The far end of a 2.2 m wiping roller needs a bearing support on a robot's end plate, 1,000 a year, in dust. Measured from the roller's axis, the plate has M6 threads 98 mm to each side and 7 mm below; the 6201 bearing (12 × 32 × 10) is fixed on the roller's shaft, stands 3.5 to 13.5 mm off the plate, and must be free to slide along the axis, up to 1.5 mm towards the plate. The roller's strips sweep a radius of 75.5 mm, a straight driver must reach the screws past them, and for fitting a belt at the other end the whole roller is raised 10 mm, then lowered up to 2 mm below its place. Two air ducts end on the plate above the screws, 82 to 122 mm to each side, with their undersides 18 mm above the axis.

The screws lie outside the strips' sweep, so the support becomes a flat yoke, 220 mm wide, with the bearing in the middle. Its arms end 7 mm above the axis, so at full lift they stay 1 mm under the ducts. I laser-cut it from 12 mm 6061-T6, anodise it and mill the seat last, as the film would narrow a finished bore by 0.01 to 0.02 mm and take up the bearing's play.

The seat is bored to 32.02 mm, a sliding fit, so the shaft can move lengthwise as lengths and temperatures differ. It is 10 mm deep. The 2 mm left behind it form a lip with a 28.5 mm bore, which limits the travel and clears the inner ring.

Round the seat a boss of 25 mm radius leaves 9 mm of wall.

The screws pass through upright slots, 6.6 mm wide, with 12 mm between their end centres. That is the 10 mm of lift and the 2 mm of drop, so the roller is set without taking the screws out.

The model, in CadQuery:

```python
"""Upper roller housing. The roller's axis lies at y = 64, with y upward; z = 0 lies on the end plate, and the bearing enters from the other face."""

import cadquery as cq

HOUSING_BORE = 28.5
BEARING_D = 32
ROLLER_BEARING_W = 10
ROLLER_Z = 64  # height of the roller's axis above the origin
YOKE_T, YOKE_BOSS_R, YOKE_HALF, YOKE_LOW, YOKE_TOP = 12, 25, 110, 35, 71  # the roller's housings
YOKE_SCREW, YOKE_LIFT, YOKE_DROP = (98, 57), 10, 2  # their slots let the roller rise to take its belt, and sink to tension it
FLOATING_SEAT = BEARING_D + 0.02
CLEAR = {3: 3.4, 4: 4.5, 5: 5.5, 6: 6.6, 8: 8.4}
LEAD = 0.5  # lead-in chamfer
YOKE_SCREWS = [(side * YOKE_SCREW[0], YOKE_SCREW[1]) for side in (1, -1)]
seat = FLOATING_SEAT

boss = cq.Workplane("XY", origin=(0, ROLLER_Z, 0)).circle(YOKE_BOSS_R).extrude(YOKE_T)

yoke = (
    cq.Workplane("XY", origin=(0, YOKE_LOW, 0))
    .box(2 * YOKE_HALF, YOKE_TOP - YOKE_LOW, YOKE_T, centered=(True, False, False))
    .union(boss)
    .edges("|Z")
    .fillet(6)
)

yoke = (
    yoke.faces(">Z")
    .workplane(origin=(0, 0, YOKE_T))
    .pushPoints([(x, z + (YOKE_DROP - YOKE_LIFT) / 2) for x, z in YOKE_SCREWS])
    .slot2D(YOKE_LIFT + YOKE_DROP + CLEAR[6], CLEAR[6], 90)
    .cutThruAll()
)

yoke = (
    yoke.faces(">Z")
    .workplane(origin=(0, ROLLER_Z, YOKE_T))
    .cboreHole(HOUSING_BORE, seat, ROLLER_BEARING_W)
    .faces(">Z")
    .edges(cq.selectors.NearestToPointSelector((0, ROLLER_Z, YOKE_T)))
    .chamfer(LEAD)
)

result = yoke
```
